This drum moves a tool carriage 1,550 mm each way. Two 3 mm wire ropes share it: one winds on as the other pays off, and they come in up to about 3 degrees aslant.

Datum is the front face of the shaft's bearing ring. The drum must butt against that ring through a 26 mm hole in a plate that fills the first 6 mm in front of it. A fixed sheet stands 72 mm in front, and nothing may touch it. The shaft is 15 mm with a 5 mm key and ends 60.5 mm forward, where an M6 screw with a 22 mm washer holds the drum. The drive gives 8 N m at 19 rpm; the carriage needs 200 N and at least 33 mm/s. One rope can reach 615 N. It all rides on a lifted beam, so weight counts. 300 a year.

At 60 mm pitch diameter, 8 N m pulls about 270 N before losses and moves the rope at 59 mm/s, and the rope bends round 20 times its own thickness.

The travel takes 8.2 turns. About three dead turns per rope bring the total to 14.2, and they leave each anchor only about a sixth of the pull. There a set screw pinches the rope's end in a drilled hole.

Ropes that arrive aslant would climb over each other on a plain barrel. A groove of 3.4 mm lead, 1 mm deep, keeps them apart, and 72 mm flanges hold them in. There is room for 15 turns between the anchors. The middle 12 or so are grooved; the turn and a half at each end is always dead, and lies in a smooth relief beside the flange.

A 22 mm boss, 7 mm long, reaches the bearing through the plate. A 9 mm deep recess in front hides the washer and screw head, since the sheet stands only 2 mm away.

Turned from 6061 it weighs about 0.43 kg; steel would be 1.26 kg. The keyway is broached.

CAD program (CadQuery, mm):

```python
"""Traverse drum. Z = 0 is its front face, 70 mm in front of the bearing ring, and Z points back toward the ring."""

import math
import cadquery as cq

X = cq.Vector(1, 0, 0)
Y = cq.Vector(0, 1, 0)
Z = cq.Vector(0, 0, 1)
PITCH = {3: 0.5, 4: 0.7, 5: 0.8, 6: 1, 8: 1.25, 10: 1.5, 12: 1.75}
LEAD_IN = 0.5


def tapped(point, along, m, length):
    past = 2 * PITCH[m]
    return point, along, round(m - PITCH[m] + 0.01, 1), length + 2.5 * past, m, length + past


ROPE_D = 3
KEYS = {14: (5, 28, 3, 2.3), 15: (5, 28, 3, 2.3), 18: (6, 40, 3.5, 2.8)}  # DIN 6885 A: width, length, depth in shaft and in hub
pitch_d, length, flange_d, flange, bore, boss, recess = 60, 63, 72, 4, 15, 7, 9
GROOVE_LEAD, GROOVE_FLOOR, GROOVE_ANGLE, GROOVE_DEPTH, GROOVE_RELIEF = 3.4, 1.8, 60, 1, (7, 0.2, 2)  # it runs out over a ramp into a relief at each flange
DRUM_BOSS_D, DRUM_RECESS_D, ANCHOR_HOLE_D, ANCHOR_HOLE_DEPTH, ANCHOR_HOLE_IN, PINCH_UNDER = 22, 24, 3.3, 10, 2, 4


def drill(at, along, d, depth, tap=0, tap_depth=0):
    """A drilled hole with its 118 degree point and thread."""
    r = d / 2
    mouth = [(r, tap_depth), (tap / 2, tap_depth), (tap / 2, 0)] if tap else [(r, 0)]
    return (
        cq.Workplane(cq.Plane(origin=at, xDir=Y, normal=Y.cross(along)))
        .polyline([(0, 0), (0, depth + 0.6 * r), (r, depth), *mouth])
        .close()
        .revolve(360, (0, 0), (0, 1))
    )


def drum_holes():
    """Opposite the keyway, each rope ends in a hole beside a flange, where a set screw pinches it."""
    r, reach, holes = (pitch_d - ROPE_D) / 2, flange + ANCHOR_HOLE_IN, []
    for face, way in ((0, 1), (length, -1)):
        holes += [
            ((-r, 0, face + way * reach), X, ANCHOR_HOLE_D, ANCHOR_HOLE_DEPTH),
            tapped((PINCH_UNDER - r, 0, face), Z * way, 4, reach),
        ]
    return holes


GROOVE_ROOT, GROOVE_START = (pitch_d - ROPE_D) / 2, flange + ANCHOR_HOLE_IN
GROOVE_TURNS = round((length - 2 * GROOVE_START) / GROOVE_LEAD)


def winding(section, turns):
    """Sweeps a section of (radius, z) along the traverse drum's groove, from the anchor hole on."""
    path = cq.Wire.makeHelix(GROOVE_LEAD, turns * GROOVE_LEAD, pitch_d / 2, lefthand=True)
    return (
        cq.Workplane("XZ")
        .polyline(section)
        .close()
        .sweep(cq.Workplane(obj=path), isFrenet=True)
        .rotate((0, 0, 0), (0, 0, 1), 180)
        .translate((0, 0, GROOVE_START))
    )


(wide, under, ramp), crest, flare = GROOVE_RELIEF, GROOVE_ROOT + GROOVE_DEPTH, math.tan(math.radians(GROOVE_ANGLE / 2))
a, b, relief = flange, length - flange, GROOVE_ROOT - under
rim, end, c = flange_d / 2, length + boss, LEAD_IN

# (radius, z) corners: front flange, grooved barrel, rear flange, boss, bore and recess
profile = [
    (DRUM_RECESS_D / 2, 0), (rim - c, 0), (rim, c), (rim, a),
    (relief, a), (relief, a + wide), (crest, a + wide + ramp),
    (crest, b - wide - ramp), (relief, b - wide), (relief, b),
    (rim, b), (rim, length - c), (rim - c, length),
    (DRUM_BOSS_D / 2, length), (DRUM_BOSS_D / 2, end),
    (bore / 2 + c, end), (bore / 2, end - c),
    (bore / 2, recess), (DRUM_RECESS_D / 2, recess),
]
part = cq.Workplane("XZ").polyline(profile).close().revolve(360, (0, 0), (0, 1))

# keyway
key_width, _, _, key_depth = KEYS[bore]
part = part.cut(cq.Workplane("XY").box(bore / 2 + key_depth, key_width, end, centered=(False, True, False)))

for hole in drum_holes():
    part = part.cut(drill(*hole))

# rope groove, turn by turn
flank = [(GROOVE_ROOT + h, GROOVE_FLOOR / 2 + h * flare) for h in (0, GROOVE_DEPTH + 0.1)]
turn = winding([(r, -z) for r, z in flank] + flank[::-1], 1).val()
turns = [turn.moved(cq.Location(cq.Vector(0, 0, k * GROOVE_LEAD))) for k in range(GROOVE_TURNS)]
part = part.cut(cq.Workplane("XY").newObject(turns))

result = part
```
